You design the lower half of a toy quadcopter's folding arm. Datum: the ground under the arm's middle, on the line of its motors; x outward, y along, z up.

- Upper half: edge at z 15.2, falling to 14.3 at y ±31.2. Bosses 2.9 across at (0.35, ±14), ending at z 14.0, for 1.4 x 5 screws. Pegs 1.1 at (0, ±29.7), ending at z 13.1.
- Motors: 6 x 15 cans at y ±25, stopped above at z 24.25. Two 0.45 leads leave each can's bottom and run to the hinge; they must stay put while the arm is closed.
- Feet: rubber, seated at z 4.8, with a 3.05 neck 1.05 long and a barb above.
- Hinge: pin at x -9.7, z 16.3. The arm folds down 90 degrees, until it meets two cheeks whose ends lie 4.9 from the pin, 2.75 to 3.8 either side of centre. The body's side is then 5.2 from the pin. Beyond the body's ends there is room for a radius of 4.5 round each motor's axis, down to z 4.8.

A child pushes up with 9 N at the middle. 400,000 a year.

Most of this part serves the motors, so I shape it as a trough with a cup at each end. The can rests on a 0.6 ledge at z 9.15, which leaves 0.1 under the upper stop. The cup's bore is 6.2, and four small ribs stand 0.04 into the can to stop it turning. They crush, so the can's tolerance matters little.

The leads turn under the can and rise in a 1.2 wide channel beside it. Slots 0.9 wide, beside each screw tower and in the neck, grip them two abreast, so none is pinched when the upper half goes on.

At x -4.8 the cover steps from 5.3 to 7.8 wide. That step meets the cheeks and stops the fold. The underside at z 11.7 then clears the body by 0.6, and the cups, 4.3 in radius, pass beyond its ends.

The cup's floor is 1.05 thick with a 3.05 hole for the foot. ABS, injection moulded: seats and slots draw upward, screw wells downward, so no slides are needed.

The model, in CadQuery:

```python
"""Boom cover."""

import math
from itertools import accumulate
import cadquery as cq

ROTOR_X, ROTOR_Y = 26, 25
HINGE_X, HINGE_Z = 16.3, 16.3
WALL, DRAFT = 1.05, 1  # ABS mouldings: the usual wall, which thins to 0.6 for a short way in the cups
SLIP, RUN = 0.1, 0.2  # play of a fixed part on its diameter, and of a moving one on each side
CLEAR_D = 1.6
BOSS_D, WELL_D, SEAT, SPIGOT = 3.0, 3.0, 1.0, 0.4
TOWER_D = WELL_D + 2 * WALL
PEG_D, PEG_L = 1.1, 1.3
BOOM_SCREWS = [(0.35, 14), (0.35, -14)]  # outboard of the leads
WING_X = 19.1
CHEEK_Z = 11.4
LUG_HALF = 2.65
LUG_BOTTOM = 12.4
STEP_X = HINGE_X + HINGE_Z - CHEEK_Z  # folded, the step lies on the cheeks' lower edges
LUG_MOUTH_X = WING_X + RUN  # where the neck ends, short of the upper half's hinge lug
BOOM_SEAM, BOOM_TIP_SEAM, BOOM_BOTTOM, BOOM_TIP, BOOM_WIDEST = 15.2, 14.3, 11.7, 31.2, 14.8
BEAM_Y, TIP_CREASE = (0, 10, 17, 22, 25, 28), 0.4  # the flanks meet at each tip in a blunt edge
BEAM = [(BOOM_BOTTOM, (2.2, 2.45, 3.1, 4.1, 4.35, 3.5), 30.65), (13.2, (2.85, 3.1, 3.7, 4.55, 4.75, 3.9), 31.05), (BOOM_WIDEST, (3.1, 3.3, 3.9, 4.7, 4.9, 4.05), BOOM_TIP),
        (17.2, (2.75, 2.9, 3.5, 4.35, 4.6, 3.75), 31.05), (19.0, (2.0, 2.1, 2.7, 3.7, 4.05, 3.25), 30.7), (20.6, (0.9, 1.0, 1.6, 2.8, 3.2, 2.4), 30.2)]
BEAM_TOP = [(0, 20.2), (11, 19.6), (20, 18.3), (26, 17.5), (32, 17.0)]  # y, z
POD_TOP = 25.3
SADDLE_PLAN = [(STEP_X - ROTOR_X, 3.9), (-2.8, 3.9), (-0.2, 6.0), (3.4, 10.8)]  # x, half length
CUP_R, CUP_KNEE_Z, CUP_END_R, CUP_END_Z = 4.3, 8.1, 3.25, 4.8
FLUTE_D, FLUTE_OFFSET = 2.4, 4.9
BOOM_ROOM_END, BOOM_PEG_Y, BOOM_TOWER_Z = 28.4, 29.7, 14.4
CHANNEL_W, CHANNEL_R, CHANNEL_Z = 1.2, 3.7, 8.3  # the leads' way up beside the can
CLIP_W, CLIP_X, CLIP_Z, NECK_CLIP_L = 0.9, -2.0, 13.6, 2.0  # slots that grip two leads side by side
NECK_CLIP_Y = LUG_HALF - WALL - CLIP_W / 2
MARK_D = 1.0
MARK_H = 0.15
MARK_Y = 18.5
MOTOR_D = 6
MOTOR_L = 15
MOTOR_LEDGE = 0.6
LIP_Z = POD_TOP - WALL
CUP_BORE, CRUSH_D, CRUSH_L, CRUSH = 6.2, 0.7, 2.2, 0.04  # four crush ribs in the cup grip it
MOTOR_TOP = LIP_Z - SLIP
MOTOR_Z = MOTOR_TOP - MOTOR_L
FOOT_HOLE_D = 3.05


def polar(centre, r, angle):
    return centre[0] + r * math.cos(math.radians(angle)), centre[1] + r * math.sin(math.radians(angle))


def posts(places, d, start, end, draft=DRAFT):
    """Upright bosses or core pins, d across at the height start and narrowing with draft to the height end."""
    length = abs(end - start)
    base, way = cq.Vector(0, 0, start), cq.Vector(0, 0, math.copysign(1, end - start))
    tip = d / 2 - length * math.tan(math.radians(draft))
    if draft:
        post = cq.Solid.makeCone(d / 2, tip, length, base, way)
    else:
        post = cq.Solid.makeCylinder(d / 2, length, base, way)
    return cq.Workplane("XY").pushPoints(places).eachpoint(lambda place: post.moved(place))


def block(x0, x1, y0, y1, start, end):
    """An upright block that narrows with draft from the height start down to the height end."""
    plane = cq.Plane(((x0 + x1) / 2, (y0 + y1) / 2, start), (1, 0, 0), (0, 0, -1))
    return cq.Workplane(plane).rect(x1 - x0, y1 - y0).extrude(start - end, taper=DRAFT)


def wells(places, bottom, seat):
    """Wells for screw heads, and the clearance holes above them."""
    return posts(places, WELL_D + 0.1, bottom, seat, 0.6).add(posts(places, CLEAR_D, seat, seat + SEAT, 0))


def beam(inset=0.0):
    """The boom's beam, upper and lower half in one; with an inset, the room in it."""
    quarters = []
    for z, halves, tip in BEAM:
        side = [(max(w - inset * (1 + max(z - BOOM_WIDEST, 0) / 20), 0.25), y - inset * max(y - ROTOR_Y, 0) / 6) for w, y in zip(halves, BEAM_Y)]
        z += inset * max(BOOM_WIDEST - z, 0) / (BOOM_WIDEST - BOOM_BOTTOM)
        quarters.append([(x, y, z) for x, y in (*side, (0.45 * side[-1][0], tip - inset - 0.85), (0, tip - inset))])
    widest = quarters[2]
    run = [0, *accumulate(math.dist(a, b) for a, b in zip(widest, widest[1:]))]
    sections = []
    for quarter in quarters:
        edges = [
            cq.Edge.makeSpline(
                [cq.Vector(sx * x, sy * y, z) for x, y, z in quarter],
                tangents=[cq.Vector(0, sy, 0), cq.Vector(-0.85 * sx, TIP_CREASE * sy, 0)],
                parameters=run,
                scale=False,
            )
            for sx, sy in ((1, 1), (-1, 1), (-1, -1), (1, -1))
        ]
        sections.append(cq.Wire.assembleEdges(edges))
    top = [(s * y, z - inset) for s, rows in ((-1, BEAM_TOP[:0:-1]), (1, BEAM_TOP)) for y, z in rows]
    under_top = (
        cq.Workplane("YZ")
        .spline(top)
        .lineTo(top[-1][0], 0)
        .lineTo(top[0][0], 0)
        .close()
        .extrude(6, both=True)
    )
    return cq.Workplane(obj=cq.Solid.makeLoft(sections)).intersect(under_top)


def fore_and_aft(shape):
    return shape.mirror("XZ", union=True)


def seam_height(y):
    return BOOM_SEAM - (BOOM_SEAM - BOOM_TIP_SEAM) * (y / BOOM_TIP) ** 2


def under_boom_seam():
    """All that lies under the boom's arched seam."""
    end = 2 * BOOM_TIP
    z = seam_height(end)
    return (
        cq.Workplane("YZ")
        .moveTo(-end, z)
        .threePointArc((0, BOOM_SEAM), (end, z))
        .lineTo(end, -end)
        .lineTo(-end, -end)
        .close()
        .extrude(end, both=True)
    )


def lug_block(x0, x1, half, start, end):
    """A drafted block across the boom, from x0 to x1 (measured from the craft's middle) and from one height to another."""
    return block(x0 - ROTOR_X, x1 - ROTOR_X, -half, half, start, end)


PODS = [(0, ROTOR_Y), (0, -ROTOR_Y)]
BOOM_PEGS = [(0, BOOM_PEG_Y), (0, -BOOM_PEG_Y)]


def boom_room():
    """The room in the beam, which leaves its tips solid for the pegs"""
    half = [(BOOM_ROOM_END - 0.1, BOOM_BOTTOM - 1), (BOOM_ROOM_END, seam_height(BOOM_ROOM_END)), (BOOM_ROOM_END - 0.2, POD_TOP)]
    between_tips = (
        cq.Workplane("YZ")
        .polyline([*half, *[(-y, z) for y, z in reversed(half)]])
        .close()
        .extrude(6, both=True)
    )
    return beam(WALL).intersect(between_tips)


def cup():
    """The cup at +y from outside, with its flute."""
    top = BOOM_BOTTOM + 1.3
    taper = cq.Solid.makeCone(
        CUP_END_R, CUP_END_R + (CUP_R - CUP_END_R) * 9 / (CUP_KNEE_Z - CUP_END_Z), 9, cq.Vector(0, ROTOR_Y, CUP_END_Z)
    )
    return (
        posts(PODS[:1], 2 * CUP_R + 0.1, top, CUP_END_Z, 0.6)
        .cut(posts([(0, ROTOR_Y + FLUTE_OFFSET)], FLUTE_D + 0.1, CUP_END_Z, top, 0.6))
        .intersect(cq.Workplane(obj=taper))
    )


def cup_room():
    """The foot's hole, the ledge and crush ribs of the motor's end, and the channel for its leads"""
    bore, ledge, floor, top = CUP_BORE / 2, MOTOR_D / 2 - MOTOR_LEDGE, CUP_END_Z + WALL, BOOM_BOTTOM + WALL
    ribs = [polar((0, 0), (MOTOR_D + CRUSH_D) / 2 - CRUSH, angle) for angle in (45, 135, 225, 315)]
    channel = (
        cq.Workplane("YZ")
        .polyline([(0, CHANNEL_Z - 1.3), (0.2 - ledge, CHANNEL_Z - 1.3), (-ledge - 0.6, CHANNEL_Z - 0.8), (0.05 - CHANNEL_R, CHANNEL_Z), (-CHANNEL_R, BOOM_BOTTOM + 0.3),
                   (-CHANNEL_R - 0.4, top + 0.2), (0, top + 0.2)])
        .close()
        .extrude(CHANNEL_W / 2, both=True)
    )
    return (
        cq.Workplane("XZ")
        .polyline([(0, CUP_END_Z), (FOOT_HOLE_D / 2, CUP_END_Z), (FOOT_HOLE_D / 2, floor), (ledge - 0.06, floor), (ledge, MOTOR_Z), (bore, MOTOR_Z), (bore + 0.04, top - 0.4),
                   (bore + 0.3, top + 0.1), (0, top + 0.1)])
        .close()
        .revolve(360, (0, 0), (0, 1))
        .cut(posts(ribs, CRUSH_D, MOTOR_Z, MOTOR_Z + CRUSH_L, 0))
        .cut(posts(ribs, CRUSH_D, MOTOR_Z + CRUSH_L, MOTOR_Z + CRUSH_L + 0.8, 17))
        .union(channel)
        .translate((0, ROTOR_Y, 0))
    )


def make_boom_cover():
    step, floor = SADDLE_PLAN[0][1], LUG_BOTTOM + WALL
    y = BOOM_SCREWS[0][1]
    room = (
        boom_room()
        .union(lug_block(HINGE_X, STEP_X + WALL - NECK_CLIP_L, LUG_HALF - WALL, BOOM_SEAM + 0.5, floor))
        .union(lug_block(STEP_X + WALL, ROTOR_X, step - WALL, BOOM_SEAM + 0.5, floor))
        # Screw towers. The leads are pressed into a slot beside each, and into one in the neck, before the boom is closed
        .cut(posts(BOOM_SCREWS, TOWER_D + 0.7, BOOM_BOTTOM, BOOM_TOWER_Z))
        .union(fore_and_aft(block(CLIP_X - CLIP_W / 2, CLIP_X + CLIP_W / 2, y - 2.6, y + 2.6, BOOM_TOWER_Z + 0.2, CLIP_Z)))
        .union(fore_and_aft(block(CLIP_X, CLIP_X + 1.2, y - 3.2, y - 1.7, BOOM_TOWER_Z + 0.2, CLIP_Z)))  # where they turn out of it
        .union(block(HINGE_X - ROTOR_X, STEP_X + 2 * WALL - ROTOR_X, NECK_CLIP_Y - CLIP_W / 2 - 0.03, NECK_CLIP_Y + CLIP_W / 2, BOOM_SEAM + 0.5, floor))
    )
    return (
        beam()
        .union(fore_and_aft(cup()))
        .union(lug_block(STEP_X, ROTOR_X, step, BOOM_SEAM + 0.1, LUG_BOTTOM))
        .intersect(under_boom_seam())
        .union(lug_block(LUG_MOUTH_X, STEP_X + 0.3, LUG_HALF, BOOM_SEAM, LUG_BOTTOM))
        .cut(room)
        .cut(fore_and_aft(cup_room()))
        # Screw wells, recesses for the bosses, holes for the pegs, pip beside the cup at +y, whose propeller turns anticlockwise
        .cut(wells(BOOM_SCREWS, BOOM_BOTTOM, BOOM_TOWER_Z - SPIGOT - SEAT))
        .cut(posts(BOOM_SCREWS, BOSS_D, BOOM_TOWER_Z, BOOM_TOWER_Z - SPIGOT, 5))
        .cut(posts(BOOM_PEGS, PEG_D + SLIP, BOOM_SEAM, seam_height(BOOM_PEG_Y) - PEG_L - 0.3, 1))
        .union(posts([(0, MARK_Y)], MARK_D, BOOM_BOTTOM, BOOM_BOTTOM - MARK_H, 20))
    )


result = make_boom_cover()
```
